- Upper half of a toy's infrared receiver, on a 32 mm square. Datum: centre of the case's underside.
- The base meets it at z = 6.4, rising to 11 between y = 0 and 7.5. The board's top is at z = 5.4; 2.2 mm screws come up through it at (±12, −4), tips at z = 10.1.
- At z = 9.6, behind y = 0, two plugs sit at (±8, −8). Each needs two studs, 4.8 × 1.7 mm, at y = −4, and a bar 4.8 × 12.8 mm at y = −12, with four contacts 1 mm wide at 2.1 mm pitch.
- At z = 32, ahead of y = 0: four studs at x = ±12, y = 4 and 12, and a dark dome. The dome's two hooks have outer faces at x = ±6.45 and ledges at z = 28.0. Its back is open, with an inner radius of 6.8 mm about z = 30.4, and the cover must shut it.
- A detector, 6 × 7 × 3.3 mm, must look out through the dome; its leads rise at y = 2.8.
- A four-core ribbon lead, 5.6 × 1.4 mm, comes in through the back wall at x = 0, z = 6.4, over a tooth of the base, and runs on along the board's top. Base and cover must grip it.
- In the front wall a slider 3.4 mm square, centred at z = 7.2, moves 4.8 mm along x. Its slot in the base is 8.2 mm wide and open at the top; the cover must close it above the slider.
- 50,000 a year.

Two heights are given, so the cover is a low deck with a hollow tower at the front. ABS gives the studs their grip, and injection moulding forms it all with 1.2 mm walls and 0.6° of draft; the core rises into the tower.

The deck is too thin for the screws. Their places coincide with studs, so each pilot hole runs from a 4.4 mm boss up into its stud and ends 0.65 mm under the top. The bosses also press the board on the base. Ribs tie them to the side walls.

Each plug's bar is hollow, with four 1.1 mm slots for the contacts.

The tower's roof is open between x = ±6.5 for the hooks. A rib beside each ends at z = 28.2, so the ledge catches with 0.2 mm of play. A tray across the opening holds the detector at z = 31.2, where its lens stands up inside the dome; three holes let its leads down to the board.

CAD program (FreeCAD, mm):

```python
"""Receiver cover."""

import math
import FreeCAD as App
import Part
from FreeCAD import Vector

PITCH = 8
GAP = 0.1  # each piece ends this far inside its modules
STUD_D, STUD_H = 4.8, 1.7
PLATE_H = 3.2
LATCH_PLAY = 0.2  # a barb goes this far past its sill
WALL = 1.2
DRAFT = 0.6  # on the moulded walls
SLOPE = math.tan(math.radians(DRAFT))
BAR_R = 1.2
CORE_D, CORES = 1.4, 4
RIBBON_W = CORES * CORE_D + 2 * GAP
BITE = 0.5
TOOTH_L = 0.9
POLE_PITCH = 2.1
POLE_SLOT = 1.1
POLES = [(k - (CORES - 1) / 2) * POLE_PITCH for k in range(CORES)]
STAPLE_W = 1.8
BOARD_T, BOARD_DROP = 0.8, 4.2  # the board's top lies this far under a studded deck
SCREW_L = 6.5
SCREW_PILOT = 1.75
SCREW_ROOM = 0.55
BOSS_D = 4.4
RX_W, RX_DECK, RX_H = 31.8, 3 * PLATE_H, 10 * PLATE_H
RX_SEAM = [(0, 6.4), (7.5, 11)]  # (y, z)
DOME_R = 8
DOME_AT = 30.4
HOOK_L = 6
HOOK_W = 12.8
RX_OUTLETS = [(-PITCH, -PITCH), (PITCH, -PITCH)]
RX_SCREWS, RX_SEAT = [(-12, -4), (12, -4)], 3.6
RX_BOARD_Z = RX_DECK - BOARD_DROP - BOARD_T
RX_BOARD_Y = (-14.5, 7.9)
SWITCH_H = 3.6
SWITCH_STEP = 1.6
SLIDER_W = 3.4
SLIDER_H = 3.4
SLIDER_Z = RX_DECK - BOARD_DROP + SWITCH_H / 2
EYE_W = 6
EYE_H = 7
EYE_LEAD_PITCH = 2.54
EYE_Y, EYE_KNEE, EYE_SEAT, EYE_LEAD_D = 2.8, 1.8, 31.2, 0.6
SIDES = (-1, 1)
Z = Vector(0, 0, 1)


def row(count):
    return [(k - (count - 1) / 2) * PITCH for k in range(count)]


def block(x0, x1, y0, y1, z0, z1):
    """A box between the given faces."""
    corner = Vector(min(x0, x1), min(y0, y1), min(z0, z1))
    return Part.makeBox(abs(x1 - x0), abs(y1 - y0), abs(z1 - z0), corner)


def post(diameter, z0, z1, places=((0, 0),)):
    """Upright cylinders between two heights."""
    return [Part.makeCylinder(diameter / 2, z1 - z0, Vector(x, y, z0)) for x, y in places]


def prism(points, depth):
    return Part.Face(Part.makePolygon(points + [points[0]])).extrude(depth)


def prism_x(points, width):
    """A (y, z) profile, extruded to both sides of the middle."""
    return prism([Vector(-width / 2, y, z) for y, z in points], Vector(width, 0, 0))


def prism_y(points, y0, y1):
    """An (x, z) profile, extruded from y0 to y1."""
    return prism([Vector(x, y0, z) for x, z in points], Vector(0, y1 - y0, 0))


def rectangle(length, width, z, at=(0, 0), radius=0.3):
    """The wire of a rectangle with round corners."""
    dx, dy = length / 2 - radius, width / 2 - radius
    arcs = [
        Part.makeCircle(radius, Vector(at[0] + i * dx, at[1] + j * dy, z), Z, angle, angle + 90)
        for i, j, angle in [(1, 1, 0), (-1, 1, 90), (-1, -1, 180), (1, -1, 270)]
    ]
    edges = []
    for k, arc in enumerate(arcs):
        following = arcs[(k + 1) % 4]
        edges += [arc, Part.makeLine(arc.Vertexes[-1].Point, following.Vertexes[0].Point)]
    return Part.Wire(edges)


def saw_tooth(y, z):
    """A tooth across a ribbon, under the height z; its steep face at y holds against a pull along -y."""
    points = [(0, -GAP), (0, BITE), (0.2, BITE), (TOOTH_L, 0), (TOOTH_L, -GAP)]
    return prism_x([(y - u, z - v) for u, v in points], CORES * CORE_D)


def studs(places, z):
    stud = Part.makeCylinder(STUD_D / 2, STUD_H)
    stud = stud.makeFillet(0.2, [e for e in stud.Edges if e.CenterOfMass.z > STUD_H - 0.01])
    return [stud.translated(Vector(x, y, z)) for x, y in places]


BAR_X = PITCH / 2
STAPLE_AT = BAR_X - STUD_D / 2 + STAPLE_W / 2


def outlet(body, place, slot=POLE_SLOT, play=GAP / 2):
    """The hollow bar on a deck, which takes the key of the plug above, with a slot through its inner wall for each contact."""
    bar = Part.Face(rectangle(STUD_D, PITCH + STUD_D, 0, (BAR_X, 0), BAR_R)).extrude(Vector(0, 0, STUD_H))
    bar = bar.cut(block(STAPLE_AT + STAPLE_W / 2 - GAP, BAR_X + STUD_D / 2 - WALL, WALL - (PITCH + STUD_D) / 2, (PITCH + STUD_D) / 2 - WALL, 0, STUD_H))
    slots = [
        block(STAPLE_AT - STAPLE_W / 2 - play, STAPLE_AT + STAPLE_W / 2 + play, y - slot / 2, y + slot / 2, -WALL, STUD_H)
        for y in POLES
    ]
    matrix = place.toMatrix()
    return body.fuse(bar.transformed(matrix)).cut([s.transformed(matrix) for s in slots])


RX_PLACES = [App.Placement(Vector(x, y, RX_DECK), App.Rotation(Z, -90)) for x, y in RX_OUTLETS]
SLIDER_SLOT = SLIDER_W + 3 * SWITCH_STEP
DOME_OPENING = DOME_R - WALL - 0.3


def under_seam(lift=0):
    """All that lies on the base's side of the receiver's seam."""
    (y0, low), (y1, high) = RX_SEAM
    return prism_x([(-RX_W, -RX_W), (RX_W, -RX_W), (RX_W, high + lift), (y1, high + lift), (y0, low + lift), (-RX_W, low + lift)], 2 * RX_W)


def lead_notch():
    """The screws draw base and cover shut on the ribbon, which goes over a tooth of the base and under one of the cover."""
    seam = RX_SEAM[0][1]
    return block(-RIBBON_W / 2, RIBBON_W / 2, -RX_W, WALL - RX_W / 2 + 0.5, seam - CORE_D / 2, seam + CORE_D / 2)


EYE_LEADS = [(k * EYE_LEAD_PITCH, EYE_Y) for k in (-1, 0, 1)]

low, high, half = RX_SEAM[0][1], RX_SEAM[1][1], RX_W / 2
deck, roof = RX_DECK - WALL, RX_H - WALL
back = (RX_H - RX_DECK) * SLOPE

# Outer walls, with the low deck in front
inset = (RX_H - low) * SLOPE
cover = Part.makeLoft([rectangle(RX_W, RX_W, low, radius=0.3), rectangle(RX_W - 2 * inset, RX_W - 2 * inset, RX_H, radius=0.3 - inset)], True, True)
cover = cover.cut(prism_x([(-RX_W, RX_DECK), (0, RX_DECK), (back, RX_H), (-RX_W, RX_H)], 2 * RX_W))

# Cavity
inner = half - WALL
inner_top = inner - (roof - low) * SLOPE
cavity = prism_x([
    (-inner, low),
    (inner, low),
    (inner_top, roof),
    (WALL + (roof - deck) * SLOPE, roof),
    (WALL, deck),
    (-inner + (deck - low) * SLOPE, deck),
], 2 * RX_W)
cavity = cavity.common(prism_y([(-inner, low), (inner, low), (inner_top, roof), (-inner_top, roof)], -RX_W, RX_W))
cover = cover.cut(cavity)
cover = cover.cut(under_seam(0.05))

# Dome
dome = Part.makeCylinder(DOME_R - WALL - GAP / 2, 2, Vector(0, 0, DOME_AT), Vector(0, 1, 0))
rise = DOME_R * SLOPE
dome = dome.common(prism_x([(back, RX_H), (back + WALL, RX_H), (back + WALL - rise, RX_H + DOME_R), (back + rise, RX_H + DOME_R)], 2 * RX_W))
cover = cover.fuse(dome)

# Ribs beside the opening
rib_top = RX_H - GAP
rib_h = HOOK_L - GAP - 2 - LATCH_PLAY
for side in SIDES:
    x = side * (DOME_OPENING + WALL / 2)
    foot = WALL / 2 - rib_h * SLOPE
    cover = cover.fuse(prism_y(
        [(x - WALL / 2, rib_top), (x + WALL / 2, rib_top), (x + foot, rib_top - rib_h), (x - foot, rib_top - rib_h)],
        half / 2 - (HOOK_W + 1.4) / 2,
        half / 2 + (HOOK_W + 1.4) / 2,
    ))
cover = cover.cut(block(-DOME_OPENING, DOME_OPENING, back + WALL, half - WALL - 0.3, roof, RX_H))

# A tray bridges the opening and carries the detector up in the dome
cover = cover.fuse(block(-EYE_W / 2 - WALL, EYE_W / 2 + WALL, back + WALL / 2, half - WALL, EYE_SEAT - WALL, RX_H))
cover = cover.cut(block(-EYE_W / 2 - GAP, EYE_W / 2 + GAP, back + WALL, EYE_Y + EYE_KNEE + EYE_H + GAP, EYE_SEAT, RX_H))
cover = cover.cut(post(EYE_LEAD_D + 0.5, EYE_SEAT - WALL, EYE_SEAT, EYE_LEADS))

cover = cover.fuse(studs([(side * 1.5 * PITCH, y + PITCH) for side in SIDES for y in row(2)], RX_H))
cover = cover.fuse(studs([(x, -BAR_X) for x in row(4)], RX_DECK))
for place in RX_PLACES:
    cover = outlet(cover, place)

# Screw bosses
for x, y in RX_SCREWS:
    cover = cover.fuse(post(BOSS_D, RX_BOARD_Z + BOARD_T, deck, [(x, y)]))
    cover = cover.fuse(block(x, math.copysign(half - 0.5, x), y - 1.6, y + 1.6, low + 0.05, deck))
cover = cover.cut(post(SCREW_PILOT, RX_BOARD_Z, RX_SEAT + SCREW_L + SCREW_ROOM, RX_SCREWS))

cover = cover.fuse(block(GAP - SLIDER_SLOT / 2, SLIDER_SLOT / 2 - GAP, half - WALL, half - GAP, SLIDER_Z + SLIDER_H / 2 + GAP, high + GAP))

# Ribbon clamp
cover = cover.cut(lead_notch())
bar_foot = RX_BOARD_Z + BOARD_T + CORE_D
cover = cover.fuse(block(-RIBBON_W / 2, RIBBON_W / 2, WALL - half - GAP, RX_BOARD_Y[0] + WALL, low + CORE_D / 2, deck))
cover = cover.fuse(block(-RIBBON_W / 2, RIBBON_W / 2, RX_BOARD_Y[0], RX_BOARD_Y[0] + WALL, bar_foot, deck))
cover = cover.fuse(saw_tooth(RX_BOARD_Y[0] + WALL, bar_foot))

result = cover.removeSplitter()
Part.show(result)
```
